Inside each fingertip of a robot hand a bracket carries the shell and is turned by a gear. Five go into a hand, so 750 a year. Origin on the pivot; x along the pin, z toward the tip, y to the back.

- Pin: 3 mm, running in bushes whose inner faces are at x = ±5.8.
- Gear: 11 mm across, its teeth inside |x| = 4.2. On the +x side it has a pilot of 5.98 mm, from x = 4.2 to 5.6, with a key 1.96 mm wide that reaches 3.7 mm from the axis, toward the tip. Beyond the pilot a 4 mm boss, up to x = 5.75, runs against the bush on that side. Its pinion comes from below, between the bracket's two sides.
- Shell: a glued-on nylon tip with a socket 7.4 × 5.4 mm, up to z = 30.2. Some shells also get an M2 screw from the side at z = 26.5.
- Stop: the fixed segment has two faces at y = 4.5, |x| from 4.8 to 7.2, near z = 5. The bracket must rest on them a few degrees past straight.
- Load: 25 N at z = 45.

The 25 N knock makes 1.1 N m at the pivot, and on a stop 5 mm away that is 225 N. This, and bores that must line up, call for metal. I mill it from 7075, ream the bores, broach the keyway and anodise it.

It is a fork with a stem. The slot between the arms is 8.4 mm wide and ends at z = 5.9, 0.4 mm beyond the gear. Each arm is 1.4 mm thick. One has the 6 mm seat and the keyway, the other a 3 mm bore and a small boss that runs against the bush at x = -5.75, so the arm itself doesn't rub.

A heel at y = 4.3, z = 5 stands 0.2 mm before the stop faces and meets them about 2° past straight.

The stem is 7 × 5 mm and ends at z = 30, as the socket allows. At z = 11 it sees 25 N × 34 mm = 0.85 N m on 29 mm³, or 29 MPa, far below what 7075 bears. An M2 thread crosses it at z = 26.5.

The model, in build123d:

```python
"""Tip bracket."""

import math
from collections import namedtuple
from build123d import *

TIP_SCREW_Z = 26.5
GEAR_BACK = 4.2
KEY_WIDTH = 2
KEY_TO = 3.8
SEAT_D = 6
END_PLAY = 0.05
PIN_D = 3
FORK_IN = 5.8
BOSS_R = 4.1
FORK_PLAY = 0.2
THRUST_FACE, THRUST_D = FORK_IN - END_PLAY, 4  # the bosses that run against a bush
STEM_HALF, STEM_THICK, STEM_FROM, STEM_TOP, SHOULDER_Z = 3.5, 5, 11, 30, 9
HEEL, SLOT_TOP = (4.3, 5), 5.9
KEY_ANGLE = {"finger": 45, "thumb": 90, "tip": 90}  # from the back toward the tip
SOCKET_THREAD = 9
SOCKET_PITCH = 0.6
PITCH = {1.6: 0.35, 2: 0.4, 3: 0.5, SOCKET_THREAD: SOCKET_PITCH}
DRILL_POINT = 140
Bore = namedtuple("Bore", "at way d depth kind sink", defaults=("drill", 0))
X = Vector(1, 0, 0)


def polar(radius, angle, centre=(0, 0)):
    return (centre[0] + radius * math.cos(math.radians(angle)), centre[1] + radius * math.sin(math.radians(angle)))


def tangent(centre, radius, point, side):
    """Where a line from the point touches the circle; side 1 lies anticlockwise from the point."""
    dx, dy = point[0] - centre[0], point[1] - centre[1]
    return polar(radius, math.degrees(math.atan2(dy, dx) + side * math.acos(radius / math.hypot(dx, dy))), centre)


TIP_BRACKET_HOLES = [
    Bore((FORK_IN - FORK_PLAY, 0, 0), -X, SEAT_D, FORK_IN - FORK_PLAY - GEAR_BACK, "ream"),
    Bore((-GEAR_BACK, 0, 0), -X, PIN_D, THRUST_FACE - GEAR_BACK, "ream"),
    Bore((STEM_HALF, 0, TIP_SCREW_Z), -X, 2, 2 * STEM_HALF, "tap through"),
]


def drilled(hole):
    """The drill under a hole: its diameter, and how deep it goes at that diameter."""
    if hole.kind.startswith("tap"):
        return round(hole.d - PITCH[hole.d], 2), hole.depth + 1.6 * PITCH[hole.d] * (hole.kind == "tap")
    if hole.kind.endswith("ream"):
        return round(hole.d - 0.2, 1), hole.depth + 0.55 * (hole.kind == "blind ream")
    return hole.d, hole.depth


def bores(holes):
    """The holes as solids, with their countersinks and drill points."""
    solids = []
    for hole in holes:
        r, (core, deep) = hole.d / 2, drilled(hole)
        cone = (hole.sink - hole.d) / 2 if hole.sink else 0
        line = [(0, 0), (r + cone, 0)] + [(r, cone)] * bool(cone) + [(r, hole.depth)] * (hole.depth > cone)
        if deep > hole.depth:
            line += [(core / 2, hole.depth), (core / 2, deep), (0, deep + core / 2 / math.tan(math.radians(DRILL_POINT / 2)))]
        else:
            line += [(0, line[-1][1])]
        section = Face(Wire.make_polygon([(radius, 0, depth) for radius, depth in line]))
        solids.append(Plane(hole.at, z_dir=hole.way).location * Solid.revolve(section, 360, Axis.Z))
    return solids


def block(x, y, z):
    """A box between the given pairs of faces."""
    return Solid.make_box(*(abs(b - a) for a, b in (x, y, z)), Plane((min(x), min(y), min(z))))


def keyway(pivot, angle, out):
    """For the gear's key, through the arm on the +x side."""
    with BuildPart() as slot:
        with BuildSketch(Plane.YZ.offset(GEAR_BACK)):
            with Locations(Pos(*pivot) * Rot(0, 0, angle)):
                Rectangle(KEY_TO, KEY_WIDTH, align=(Align.MIN, Align.CENTER))
        extrude(amount=out - GEAR_BACK)
    return slot.part


half, out = STEM_THICK / 2, FORK_IN - FORK_PLAY
with BuildPart() as bracket:
    with BuildSketch(Plane.YZ):
        Circle(BOSS_R)
        Polygon(tangent((0, 0), BOSS_R, HEEL, -1), HEEL, (half, STEM_FROM), (half, STEM_TOP - 1), (half - 1, STEM_TOP), (1 - half, STEM_TOP), (-half, STEM_TOP - 1),
                (-half, SHOULDER_Z), tangent((0, 0), BOSS_R, (-half, SHOULDER_Z), 1), align=None)
    extrude(amount=out, both=True)
    add([block((side * STEM_HALF, side * out), (-10, 10), (SHOULDER_Z, STEM_TOP)) for side in (1, -1)], mode=Mode.SUBTRACT)
    add(block((-GEAR_BACK, GEAR_BACK), (-10, 10), (-10, SLOT_TOP)), mode=Mode.SUBTRACT)
    with BuildSketch(Plane.YZ.offset(-THRUST_FACE)):
        Circle(THRUST_D / 2)
    extrude(amount=THRUST_FACE - out)
    add(bores(TIP_BRACKET_HOLES), mode=Mode.SUBTRACT)
    add(keyway((0, 0), KEY_ANGLE["tip"], out), mode=Mode.SUBTRACT)

result = bracket.part
```
